- Function: hold the bearing block and motor block of a robot's intake roller in line, so that they can be set up on the bench and fitted as one.
- Datum: the inner M6 bolt in the front rail; x forward, y outboard, in mm.
- Frame bolts, M6: (0, 0), (0, 50.8) and, in the side rail, (−50.8, 101.6). Their supports are level.
- Bearing block: two M5 screws at (−77.9, −22.6) and (−51.9, −22.6).
- Motor block: two M5 screws at (−77.9, 20.9) and (−51.9, 20.9). Both blocks are 43 mm long in x.
- A 25.4 mm square post stands on the frame at (0, 101.6).
- The frame's front face is at x = 12.7, and the roller's hub ends at y = −52.6.
- The coupling between the shafts accepts 0.1 mm of offset.
- Load: 6 N m from a stalled motor.
- One a year. The frame's open front corner would gain from bracing.

With only 0.1 mm of offset allowed, both blocks should stand on one uninterrupted flat face. A single 8 mm plate in 6061-T6 does that without welding or bending. At stall the motor block's screws, 26 mm apart, pull with 6,000/26 = 230 N, which is little for a plate this thick.

The three frame bolts lie on two rails at right angles. Joining them with one plate also braces the corner.

The outline follows the bolts, and keeps 12 mm or more from the frame holes' centres. Its outer front corner is cut back on a slant, so it passes the square post. The inner edge stops at y = −32.6, clear of the roller's hub.

The outline, with 5 mm corners, and a 26 mm opening are laser-cut. The 5.5 and 6.6 mm screw holes are narrower than the plate is thick, which a laser cuts less cleanly, so they are drilled. They don't set the alignment: an M5 screw has 0.25 mm of play each way in its hole, so one block can stand 0.5 mm out of line with the other. On the bench both are lined up to within 0.1 mm, with a straightedge along the coupling's hubs, and only then screwed tight.

CAD program (CadQuery, mm):

```python
"""Far bed. x and y run from the robot's middle: the brief's datum lies at (342.9, 228.6), and z = 0 is the plate's underside."""

import cadquery as cq

INCH = 25.4
CLEAR = {3: 3.4, 4: 4.5, 5: 5.5, 6: 6.6, 10: 10.5}  # clearance holes for metric screws
END_X = 13.5 * INCH
INNER_Y = 13 * INCH
FUNNEL_BOLTS = [(END_X, k * INCH) for k in (9, 11)]  # this bed's bolts in the front rail
BELT_SET = 4  # the conveyor's motor slides 4 each way to tension its belt
PICKUP_X, PICKUP_Y, BED, BED_BOLT = 278, 200, 8, (11.5 * INCH, INNER_Y)  # the roller's bearings and both motors stand on two beds that are bolted to the frame
BED_BACK, BED_EDGE, BED_WINDOW = 24, 12, ((314, 268), 26)
COUPLING_L = 30
COUPLING_IN = 10
COUPLING_GAP = 0.5
GM_OUT = 22
GM_SET = COUPLING_GAP + COUPLING_L - COUPLING_IN + GM_OUT  # from a bearing block to its gearmotor's face
MOUNT_W = 10
BLOCK_T = 12
BLOCK_SCREWS = 13
BED_MOTOR_Y = PICKUP_Y + BLOCK_T + GM_SET  # the face of the pickup's motor

(x, y), (front, low), (_, high), edge = BED_BOLT, *FUNNEL_BOLTS, BED_EDGE
back, inner = PICKUP_X - BED_BACK - BELT_SET, PICKUP_Y - 4
bearing_row, motor_row = PICKUP_Y + BLOCK_T / 2, BED_MOTOR_Y - MOUNT_W / 2  # y of the bearing block and of the motor block
corners = [
    (back, inner),
    (PICKUP_X + BED_BACK, inner),
    (front + edge, low - edge),
    (front + edge, high + edge),
    (x + edge, y - edge),
    (x + edge, y + edge),
    (x - edge, y + edge),
    (x - edge, high + edge),
    (back, motor_row + edge),
]
bolts = [(PICKUP_X + s * BLOCK_SCREWS, row) for row in (bearing_row, motor_row) for s in (-1, 1)]

result = (
    cq.Workplane("XY")
    .polyline(corners)
    .close()
    .extrude(BED)
    .edges("|Z")
    .fillet(5)
    .faces(">Z")
    .workplane(origin=(0, 0, 0))
    .pushPoints([BED_WINDOW[0]])
    .hole(BED_WINDOW[1])
    .pushPoints([BED_BOLT, *FUNNEL_BOLTS])
    .hole(CLEAR[6])
    .pushPoints(bolts)
    .hole(CLEAR[5])
)
```
